The front edge of a machine's deck needs a support across the base that leaves the space below free for a drawer of electrics. Taking the side channels' tops as height zero and the deck's front edge as depth zero, the deck lies at height zero on three M5 screws, 21 mm back, at 0 and ±236 mm from the middle, which run into weld nuts under the support and reach 10 mm below zero; the channels' 40 mm flanges begin 12 mm in front and have inner edges 654 mm apart; the drawer's tallest device reaches to 9 mm below zero, 89 to 111 mm from the middle, a cover lies 33.5 mm above, a console wall stands 14.5 mm in front, and the drawer's lock nuts travel past at 363 mm from the middle, up to 13 mm high. It carries 300 N, half at each 168 mm from the middle, belongs to a painted steel frame, and 300 are made a year.

The drawer leaves only 9 mm below the deck, so the depth that gives stiffness has to go upward, in front of the deck's edge.

I fold 3 mm S235 to an angle. Its flange is 39 mm deep and lies under the deck, with its underside 3 mm below zero, so the tallest device passes with 6 mm to spare. It passes between the screws, whose ends hang 1 mm lower than its top. Its upright rises to 31 mm, 2.5 mm under the cover and 3 mm ahead of the deck.

Each half of the load bends the bar with 150 x 177 = 26,600 N mm. With 22,500 mm⁴ that makes 29 MPa at the top edge. A flat strip of the same flange would have under 100 mm⁴.

The upright continues past the flange as two ears that stand on the side channels, so weight goes down by contact. The welds hold the bar in place and keep it from tipping, as the load lies behind the ears. At the screws, 25.5 mm behind, it makes 150 x 25.5 = 3,800 N mm at each end, or 8 MPa in a weld with a 2 mm throat along the flange's 39 mm end. The ears end 358 mm from the middle, 5 mm short of the passing lock nuts, and taper to half height.

The part in build123d (millimetres):

```python
"""Front bar. The side channels' tops are at z = 53 and the deck's front edge is at y = -3; y runs to the rear."""

from build123d import *

CLEAR = {3: 3.4, 4: 4.5, 5: 5.5, 8: 9, 10: 11}
SHEET = 1.5  # covers; the inner bend radius is one thickness
UP = Rot(0, 0, 0)
SIDES = (-1, 1)
CUT = Mode.SUBTRACT


def grid(xs, ys):
    return [(x, y) for x in xs for y in ys]


def pair(half, middle=0):
    return (middle - half, middle + half)


def on(way, level, points):
    """Spots on the face that looks along way; points give the two other coordinates, in the order x, y, z."""
    axis = [round(abs(c)) for c in Plane(way).z_dir].index(1)
    return [Pos(*p[:axis], level, *p[axis:]) * way for p in points]


def within(frames, spots=(UP,), lift=0):
    """The spots in each of the frames, lifted along their own axis."""
    frames, spots = ([v] if isinstance(v, Location) else v for v in (frames, spots))
    return [f * s * Pos(0, 0, lift) for f in frames for s in spots]


BRIDGE_W = 740  # between two columns that stand beside the base; the base's cover passes between them
BASE_W = BRIDGE_W - 2
INNER_X, SHELL_PLAY = BASE_W / 2 - SHEET, 0.5
FRAME_X = INNER_X - SHELL_PLAY
FRAME_T, FRAME_LOW, FRAME_TOP, SIDE_FLANGE, CROSS_FLANGE = 3, 24, 130, 40, 30
FRAME_H = FRAME_TOP - FRAME_LOW
FRONT_BAR_Y = -9
FRONT_BAR_H = 31
FRONT_BAR_L = 716
CROSS_HOLE_Y = 18
DECK_HOLES = on(UP, FRAME_H / 2, grid((-236, 0, 236), [CROSS_HOLE_Y]))


def prism(plane, points, span, r=0, mode=Mode.ADD):
    """A polygon drawn out along the plane's normal; r: one radius, or one for each corner."""
    with BuildSketch(plane.offset(span[0])) as outline:
        Polygon(*points, align=None)
        for point, radius in zip(points, r if isinstance(r, tuple) else [r] * len(points)):
            if radius:
                fillet(outline.vertices().sort_by_distance(point)[0], radius)
    extrude(outline.sketch, span[1] - span[0], dir=plane.z_dir, mode=mode)


def rod(d, zs, at=UP, mode=Mode.ADD):
    with Locations(*within(at, lift=zs[0])):
        Cylinder(d / 2, zs[1] - zs[0], align=(Align.CENTER, Align.CENTER, Align.MIN), mode=mode)


def hole(spots, d, depth, lead=0):
    rod(d, (-depth, 0), spots, CUT)
    if lead:
        with Locations(*within(spots, lift=-lead)):
            Cone(d / 2, d / 2 + lead, lead, align=(Align.CENTER, Align.CENTER, Align.MIN), mode=CUT)


def folded(plane, line, t, span, r=None):
    """Sheet folded along a line on its outer face, which turns left at each corner; r: the inner radii."""
    line = [Vector(p) for p in line]
    normals = [Vector(0, 0, 1).cross((b - a).normalized()) for a, b in zip(line, line[1:])]
    inner = [p + (m + n) * (t / (1 + m.dot(n))) for p, m, n in zip(line, normals[:1] + normals, normals + normals[-1:])]
    radii = r if isinstance(r, tuple) else [r or t] * (len(line) - 2)
    prism(plane, [(p.X, p.Y) for p in line + inner[::-1]], span, (0, *[v + t for v in radii], 0, 0, *radii[::-1], 0))


with BuildPart() as p:
    level, inner, wall = FRAME_H / 2, FRAME_X - SIDE_FLANGE, (-FRONT_BAR_Y - FRAME_T, -FRONT_BAR_Y)
    folded(Plane.YZ, [(FRONT_BAR_Y, level + FRONT_BAR_H), (FRONT_BAR_Y, level - FRAME_T), (CROSS_FLANGE, level - FRAME_T)], FRAME_T, pair(inner))
    for s in SIDES:  # ears that stand on the side channels
        ear = [(inner, 2 * FRAME_T), (inner + FRAME_T, 2 * FRAME_T), (inner + FRAME_T, 0), (FRONT_BAR_L / 2, 0), (FRONT_BAR_L / 2, FRONT_BAR_H / 2), (inner, FRONT_BAR_H)]
        prism(Plane.XZ, [(s * x, level + z) for x, z in ear[::s]], wall)
    hole(DECK_HOLES, CLEAR[5], FRAME_T)

result = p.part
```
